Staff roll a loaded drawer cabinet of about 75 kg out of a dental table by a handle on each side, pulling mostly along the handle's length, though 200 N straight outward must do no harm. Its feet bear on a 4 mm steel wall, 300 mm apart, held by M4 screws from inside; a thin outer skin ends 14.5 mm in front of that wall and has 11 mm holes for the feet, and a gloved hand must fit behind the grip. On three of a table's eight handles a control pod, 80 mm wide and 52 deep, stands on the skin with its top 16 mm below the grip's centre line; on one of these it sits at the middle of the grip. It is wiped with disinfectant every day, and 200 are needed a year.

One rod, bent twice, has no joints to trap dirt. I take 10 mm stainless 304, polished, which stands the disinfectant and passes the 11 mm holes. Round each foot the hole leaves a ring 0.5 mm wide, which if left open would trap dirt and let disinfectant in behind the skin; so I close it with a bead of silicone once the screws are tight, smoothed to a fillet about 3 mm wide. The silicone is a neutral-curing one, as the acid kind can rust the edge of a steel skin. To take a handle off, the bead is cut first, and a new one is laid afterwards.

The grip's centre line is 44.5 from the wall, which leaves 25 mm between rod and skin for gloved fingers. Over a pod only 11 mm is left under the rod, too little to close the fingers, so the hand goes beside it: even with the pod at the middle, 91 mm of straight grip is free on one side and 98 on the other, room for four fingers. The bends have a radius of 15, so the feet stay straight for 29.5 mm and go through the skin before they curve.

If 200 N pulls outward at the middle and the feet give no fixing at all, the rod sees 200 × 300 / 4 = 15 N m, or 153 MPa. 304 yields at about 205. Each end is tapped M4, 10 deep, so that nothing shows outside; a 10 mm screw through the wall holds in 6 mm of thread.

The part in build123d (millimetres):

```python
"""Handle. Once it is screwed on, a bead of neutral-curing silicone seals each foot to the skin."""

from build123d import *

HANDLE_D = 10
HANDLE_L = 300
HANDLE_OUT = 44.5
HANDLE_R = 15
HANDLE_THREAD = 10
X = Vector(1, 0, 0)
Y = Vector(0, 1, 0)
BASE = (Align.CENTER, Align.CENTER, Align.MIN)
CUT = Mode.SUBTRACT


def at(origin, way, x_way=None):
    """A place whose z points along way."""
    return Plane(origin, x_dir=x_way, z_dir=way).location


def both(size):
    return (-size, size)


def on_x(x, spots):
    return [(x, y, z) for y, z in spots]


def drill(spots, way, d, depth, bore=None, sink=0):
    """Holes, with a counterbore (diameter, depth) or a 90 degree countersink of that diameter."""
    with Locations(*[at(spot, way) for spot in spots]):
        Cylinder(d / 2, depth, align=BASE, mode=CUT)
        if bore:
            Cylinder(bore[0] / 2, bore[1], align=BASE, mode=CUT)
        if sink:
            Cone(sink / 2, d / 2, (sink - d) / 2, align=BASE, mode=CUT)


def facing(origin, way, x_way=X):
    return Plane(origin, x_dir=x_way, z_dir=way)


with BuildPart() as p:
    with BuildLine() as path:
        FilletPolyline((0, -HANDLE_L / 2), (HANDLE_OUT, -HANDLE_L / 2), (HANDLE_OUT, HANDLE_L / 2), (0, HANDLE_L / 2), radius=HANDLE_R)
    with BuildSketch(facing((0, -HANDLE_L / 2, 0), X, Y)):
        Circle(HANDLE_D / 2)
    sweep(path=path.line)
    drill(on_x(0, [(y, 0) for y in both(HANDLE_L / 2)]), X, 4, HANDLE_THREAD)

result = p.part
```
